- The main rib of a 1,220 mm mesh dish on a spacecraft. It carries the whole dish from its hinged yoke, and is locked during launch.
- Datum: the dish's vertex; r outward, z along the beam.
- Mesh: lies on a sphere of radius 950.8 mm centred at z = 950. Two mesh panels meet on the rib, each with M3 screws at r = 200, 380 and 520, 10 mm from the rib's middle.
- Aluminium neighbours to be joined: a hub at r = 128 (z = -6 to 8), a rim at r = 586, and a ring that meets both flanks at r = 420: a channel 22 mm wide and 40 mm deep, open behind, with 1 mm walls.
- Yoke: a bar 40 mm wide at z = 20, with M6 screws at r = 390 and 410.
- Latch: a 6 mm pin across the rib at r = 220, z = -35, in a fork 12 mm wide. Force 600 N.
- Three a year.

This rib takes the yoke and the latch, so it is milled from solid 6061-T6, which also welds to hub, ring and rim. It is 36 mm wide, enough for two mesh edges side by side.

The front follows the sphere. The back runs straight from the hub to a flat seat at z = 20, so the rib grows from 25 mm deep at the hub to 67 mm at the yoke, where bending peaks. Pockets from both sides leave a 3 mm web between broad flanges.

Two walls on each flank split the outer pocket, 8 mm thick, square to the mesh and out to the rib's full width, one under each side of the ring. Without them only the front 9 mm of the ring's 40 mm would meet metal, and 31 mm would end in the air. The ring's designer is asked to cut its ends parallel to the flanks: cut along radii, they stand up to 1.7 mm off at the back, too wide a gap for a 1 mm wall.

The latch lug is 11 mm thick, for the 12 mm fork. Its hole is a slot of 10 x 6.2 mm: close across the pin, with 2 mm to spare each way along r for a welded dish's errors. The threads are cut after welding for the same reason.

The latch's 600 N, 156 mm from the seat's edge, gives 94 N m. Over 50 mm between flanges that is 1.9 kN, or 11 MPa in the thinner one.

The model, in CadQuery:

```python
"""Dish keel. The rib toward the hinge, milled solid; x is the radius and y the beam."""

import math
import cadquery as cq

LATCH_PIN_D = 6
DISH_SPHERE = 950
MESH_T = 0.8
RIM_IN = 586
MID_RING_R = 420
HUB_R = 128
HUB_Z = (-6, 8)
RIB_W = 36
RIB_RIVETS = (200, 380, 520)
CROSSBAR_AT = 400
CROSSBAR = (40, 20)
KEEL_LUG = (220, -35)
KEEL_LUG_T = 11
PITCH = {3: 0.5, 4: 0.7, 5: 0.8, 6: 1, 8: 1.25, 10: 1.5}


def sin(angle):
    return math.sin(math.radians(angle))


def cos(angle):
    return math.cos(math.radians(angle))


def tapped(body, plane, places, d, depth):
    return (
        body.copyWorkplane(cq.Workplane(plane))
        .pushPoints(places)
        .hole(d, depth)
        .pushPoints(places)
        .hole(round(d - PITCH[d] + 0.01, 1), depth + 3 * PITCH[d])
    )


FRAME_SPHERE = DISH_SPHERE + MESH_T


def slope(r):
    return math.degrees(math.asin(r / FRAME_SPHERE))


def on_dish(r, side):
    """A place on the frame's front face, z along its normal."""
    rise = math.sqrt(FRAME_SPHERE**2 - r**2 - side**2)
    return cq.Plane(origin=(r, DISH_SPHERE - rise, side), xDir=(rise, r, 0), normal=(-r, rise, -side))


def ring_point(r, along, behind):
    """A point of a ring's section: along the tangent at radius r, and behind it."""
    return (
        r + along * cos(slope(r)) + behind * sin(slope(r)),
        DISH_SPHERE - FRAME_SPHERE * cos(slope(r)) + along * sin(slope(r)) - behind * cos(slope(r)),
    )


def back(x, lift=0):
    """A point of the sloping back edge, between the hub and the crossbar's seat."""
    return x, HUB_Z[1] - 25 + (x - HUB_R) * (KEEL_SEAT - HUB_Z[1] + 25) / (CROSSBAR_AT - 24 - HUB_R) + lift


def by_ring(along, behind):
    return ring_point(MID_RING_R, along, behind)


EDGE_RIVETS = [(r, side * 10) for side in (-1, 1) for r in RIB_RIVETS]
KEEL_SEAT, KEEL_SLOT = CROSSBAR[1], (10, LATCH_PIN_D + 0.2, 3)
KEEL_SCREWS = (CROSSBAR_AT - 10, CROSSBAR_AT + 10)

front = [ring_point(r, 0, 0) for r in (HUB_R, MID_RING_R, RIM_IN - 0.4)]
r, b = KEEL_LUG
# Between the last three pockets stand two walls, 8 thick, each centred under a side of the ring, which is welded to them
pockets = [
    [(170, -6), (372, 24), (372, 65), (290, 35), (220, 15), (170, 7)],
    [(378, 40), by_ring(-14.5, 56), by_ring(-14.5, 9), (378, 67)],
    [by_ring(-6.5, 58), by_ring(6.5, 53), by_ring(6.5, 9), by_ring(-6.5, 9)],
    [by_ring(14.5, 51), (538, 139), (529, 149), (450, 102), by_ring(14.5, 9)],
]
# Slight bends in the pockets' walls, left sharp
bends = [(290, 35), (220, 15), (450, 102)]

part = (
    cq.Workplane("XY")
    .moveTo(*front[0])
    .threePointArc(front[1], front[2])
    .lineTo(*ring_point(RIM_IN - 0.4, 0, 18))
    .lineTo(CROSSBAR_AT + 24, KEEL_SEAT)
    .lineTo(CROSSBAR_AT - 24, KEEL_SEAT)
    .lineTo(HUB_R, HUB_Z[1] - 25)
    .close()
    .extrude(RIB_W / 2, both=True)
)

lug = (
    cq.Workplane("XY")
    .moveTo(*back(r - 35))
    .lineTo(*back(r - 18))
    .lineTo(r - 11, b)
    .threePointArc((r, b - 11), (r + 11, b))
    .lineTo(*back(r + 18))
    .lineTo(*back(r + 35))
    .lineTo(*back(r + 35, 3))
    .lineTo(*back(r - 35, 3))
    .close()
    .extrude(KEEL_LUG_T / 2, both=True)
    .edges("|Z")
    .edges(cq.selectors.BoxSelector((r - 20, b - 1, -KEEL_LUG_T), (r + 20, 1, KEEL_LUG_T)))
    .fillet(5.5)
)
slot = (
    cq.Workplane("XY", origin=(r, b, 0))
    .box(KEEL_SLOT[0], KEEL_SLOT[1], KEEL_LUG_T)
    .edges("|Z")
    .fillet(KEEL_SLOT[2])
)
part = part.union(lug).cut(slot)

for points in pockets:
    pocket = (
        cq.Workplane("XY", origin=(0, 0, 1.5))
        .polyline(points)
        .close()
        .extrude(RIB_W / 2 - 1.5)
        .edges("|Z")
        .filter(lambda e: (round(e.Center().x), round(e.Center().y)) not in bends)
        .fillet(5.5)
    )
    part = part.cut(pocket).cut(pocket.mirror("XY"))

seat = cq.Plane(origin=(0, KEEL_SEAT, 0), xDir=(1, 0, 0), normal=(0, -1, 0))
part = tapped(part, seat, [(x, 0) for x in KEEL_SCREWS], 6, 14)
for x, side in EDGE_RIVETS:
    part = tapped(part, on_dish(x, side), [(0, 0)], 3, 5)

result = part
```
